Air round the live joint of a 15 kV elbow must carry no voltage, so this part encloses it at line potential, and it also latches the elbow to its bushing at 222 to 890 N. From the crossing of the bushing and cable axes, the bushing's cone is 33.3 mm across at 47 mm and 31 at 30.5 mm; its latch groove is 27.2 mm across from 27 to 24 mm, its nose 30.5 mm to 19.5 mm, and it needs free room 24 mm across to 9.5 mm, while a 12.7 mm contact rod runs on to the lug and its 9.5 mm stud goes through the lug to 11.8 mm behind the crossing. The lug, 15.9 mm across, reaches from 9 mm above the crossing to 71 mm down the cable, where 16.3 to 23 mm insulation begins; an earthed skin, 49 mm in bore round the bushing, 40 behind the crossing and 42 round the cable, must stay 5.5 mm away, and 100,000 are made yearly.

Line potential and a stretching latch in one piece call for conductive EPDM, injected round two mandrels that meet at the corner.

The cable bore is 15.5 mm, so it grips the lug and takes its voltage. The cage round it is 24 mm across and ends 90 mm down, 19 mm past the lug, so the whole crimp is enclosed. Round the bushing the cup is 37 mm across, which leaves about 6 mm to the skin.

The latch is a ring 27.2 mm across with a 3 mm land. Its lead-in is 3.5 mm long and its holding flank 1 mm, so it enters more easily than it leaves. It stands 1.65 mm above the nose's room and strips hot off the mandrel at 30.5/27.2 = 12% stretch.

Both mouths are rounded because they are live edges. The thinnest wall, 1.75 mm, lies between the bushing's free room and the lug's bore.

The part in CadQuery (millimetres):

```python
"""Insert. It grips the lug, so that the air round crimp and locking ring lies inside a live cage."""

import cadquery as cq

CUFF_FACE = -119
SHOULDER, CUFF_BORE_R = CUFF_FACE + 11.5, 32
TAPER_FOOT_R, TAPER_TIP_R, TAPER_TIP = 20.75, 15.5, SHOULDER + 77
RING_R, RING_LEAD, RING_LAND, RING_BACK = 13.6, 3.5, 3, 1
RING_END, NOSE_R, NOSE_END = TAPER_TIP + RING_LEAD + RING_LAND, 15.25, SHOULDER + 88  # the bead on the bushing's nose lies behind the ring
SNUFFER_R, SNUFFER_END, PASSAGE_R, PASSAGE_END, POCKET_R, POCKET_END = 12, NOSE_END + 10, 6.75, -2.5, 5.2, 12.8
BORE_TOP = -9.5
BORE_R = 7.75
SCREEN_EDGE, SCREEN_R, SCREEN_LEAD = 166, 8.4, 2  # the cable's screen ends 175 from the lug's tip
FLARE = 182
MOUTH = 189
MOUTH_R = 10.5
CUP_RIM, CUP_END, CUP_R, DOME_START, DOME_R, DOME_END, CAGE_R, CAGE_END = -47, -24.5, 18.5, -7, 14, 15, 12, 90
CUP_NOSE, CAGE_NOSE = 1.4, 2.8
LEG = cq.Plane(origin=(0, 0, 0), xDir=(0, -1, 0), normal=(0, 0, 1))
REACH = 250  # the rooms that cores form run out this far


def revolved(*outline, about="XY"):
    """A round solid from points (along, radius) or (along, radius, corner radius), closed on its axis."""
    points = [(outline[0][0], 0), *outline, (outline[-1][0], 0)]
    section = cq.Sketch().polygon([p[:2] for p in points + points[:1]])
    for along, radius, corner in (p for p in points if len(p) == 3):
        nearest = cq.selectors.NearestToPointSelector((along, radius, 0))
        section = section.vertices(nearest).fillet(corner).reset()
    return cq.Workplane(about).placeSketch(section).revolve(360, (0, 0, 0), (1, 0, 0))


def socket_room():
    return revolved(
        (-REACH, CUFF_BORE_R + 1), (CUFF_FACE, CUFF_BORE_R + 1), (CUFF_FACE + 2, CUFF_BORE_R),  # lead-in
        (SHOULDER, CUFF_BORE_R, 2), (SHOULDER, TAPER_FOOT_R, 2), (TAPER_TIP, TAPER_TIP_R),
        (TAPER_TIP + RING_LEAD, RING_R, 1), (RING_END, RING_R, 1), (RING_END + RING_BACK, NOSE_R),  # locking ring, steep where it holds
        (NOSE_END, NOSE_R, 2), (NOSE_END, SNUFFER_R, 1), (SNUFFER_END, SNUFFER_R, 1), (SNUFFER_END, PASSAGE_R, 1),
        (PASSAGE_END, PASSAGE_R), (PASSAGE_END, POCKET_R), (POCKET_END, POCKET_R, 1))


def cable_room():
    """The elbow's whole room for lug and cable. The insert has it only down to CAGE_END, round the lug and the first of the cable's insulation; the screen's edge and the bell lie further down the elbow."""
    return revolved((BORE_TOP, BORE_R, 3), (SCREEN_EDGE, BORE_R), (SCREEN_EDGE + SCREEN_LEAD, SCREEN_R),
                    (FLARE, SCREEN_R, 10), (MOUTH, MOUTH_R), (REACH, MOUTH_R), about=LEG)


def insert_body():
    cup = revolved((CUP_RIM, CUP_R, CUP_NOSE), (CUP_END, CUP_R, 10), (DOME_START, DOME_R, 10), (DOME_END, DOME_R, 8))
    cage = revolved((0, CAGE_R), (CAGE_END, CAGE_R, CAGE_NOSE), about=LEG)
    return cup.union(cage)


result = insert_body().cut(socket_room()).cut(cable_room())
for end, r in (("<X", 0.5), ("<Y", 1.2)):  # the mouths are live edges
    result = result.faces(end).edges(cq.selectors.RadiusNthSelector(0)).fillet(r)
```
